Between the bottom cover and the gear tray of a small servo sits a section that houses the motor and must carry away about 1.1 W of its heat in steady use. Heights run from the lower joint to the upper one at 15.0 mm, and y from the middle toward the lead: both neighbours are 20.2 × 40.5 mm outside and enter by lips 0.8 high, set in 0.6 with 1.6 corner radii; a 17 mm round motor passes right through at y −10.25, a potentiometer 17.0 wide over its ears hangs at y 10.1, and 2 mm screws pass at x ±7.7, y ±17.85. A rubber grommet in a 5.6 mm wide opening rises 0.8 into the lower edge at the lead end, and the yearly need is 50,000.

Heat decides the material: 6063 aluminium, which conducts far better than a moulded plastic and better than casting alloys. Everything inside runs straight through, so the piece is sawn from its own extrusion and only the ends and the motor bore are machined.

The bore is 17.1 mm, leaving 0.05 all round the motor for the heat to cross. The wall beside it is 1.55, and a web of 1.15 parts it from the room for potentiometer and wires, which is 17.4 wide.

Closed 2.3 mm screw holes would need four slender cores in the die. I open each one inward by a 1.6 mm slot, too narrow for the 2 mm screw to leave. Milling cuts a rebate 0.8 deep in each end, inside a 0.55 rim, and the grommet's notch. The piece is then anodised.

The model, in OpenSCAD:

```openscad
// Middle case.

$fn = 96;

LENGTH = 40.5;
WIDTH = 20.2;
CORNER_R = 0.7;
CASE_Z = 5.7;
DECK_Z = 20.7;
WALL = 1.4;
SKIN = 1.2;
INNER_R = 0.5;
CASE_RIM = 0.55;
LIP_H = 0.8;
LIP_R = 1.6;
SCREW_X = 7.7;
SCREW_Y = 17.85;
SCREW_D = 2.0;
SCREW_CLEAR_D = 2.3;
SCREW_PILOT_D = 1.6;
STAGES = [[0.3, 12, 52], [0.3, 14, 50], [0.4, 12, 36], [0.5, 12, 31]];
CENTRES = [for (s = STAGES) s[0] * (s[1] + s[2]) / 2];
OUTPUT_Y = 10.1;
CENTRE_Y = OUTPUT_Y - CENTRES[3];
MOTOR_Y = CENTRE_Y - CENTRES[0];
MOTOR_D = 17.0;
CRADLE_D = 17.1;
NECK_W = 5.6;
CORNERS = [for (sx = [-1, 1], sy = [-1, 1]) [sx * SCREW_X, sy * SCREW_Y]];
eps = 0.01;

module rounded_rectangle(width, length, r) {
    offset(r = r)
        square([width - 2 * r, length - 2 * r], center = true);
}

// The outline of a lip or its rebate, inset from the outside of the case.
module rebate_plan(inset) {
    rounded_rectangle(WIDTH - 2 * inset, LENGTH - 2 * inset, LIP_R);
}

// The electronics room, between the motor's web and the far wall.
module room() {
    web_r = MOTOR_D / 2 + SKIN;
    room_y = MOTOR_Y + web_r * sin(45);
    offset(r = INNER_R) offset(delta = -INNER_R)
        difference() {
            translate([-WIDTH / 2 + WALL, room_y])
                square([WIDTH - 2 * WALL, LENGTH / 2 - WALL - room_y]);
            translate([0, MOTOR_Y])
                circle(r = web_r);
            for (x = [-SCREW_X, SCREW_X])
                translate([x, SCREW_Y])
                    circle(r = SCREW_CLEAR_D / 2 + SKIN);
        }
}

// The middle case's extruded section: motor cradle, electronics room and four open screw channels.
module case_profile(cradle_d = CRADLE_D) {
    difference() {
        rounded_rectangle(WIDTH, LENGTH, CORNER_R);
        room();
        translate([0, MOTOR_Y])
            circle(d = cradle_d);
        for (c = CORNERS)
            translate(c)
                rotate(atan2(-c[1] / SCREW_Y, -c[0] / SCREW_X)) {
                    circle(d = SCREW_CLEAR_D);
                    translate([0, -SCREW_PILOT_D / 2])
                        square([2 * SCREW_D, SCREW_PILOT_D]);
                }
    }
}

height = DECK_Z - CASE_Z;

difference() {
    linear_extrude(height)
        case_profile();
    // Rebates for the lips, and the grommet's notch
    for (z = [-eps, height - LIP_H])
        translate([0, 0, z])
            linear_extrude(LIP_H + eps)
                rebate_plan(CASE_RIM);
    translate([-NECK_W / 2, LENGTH / 2 - WALL, -eps])
        cube([NECK_W, 2 * WALL, LIP_H + eps]);
}
```
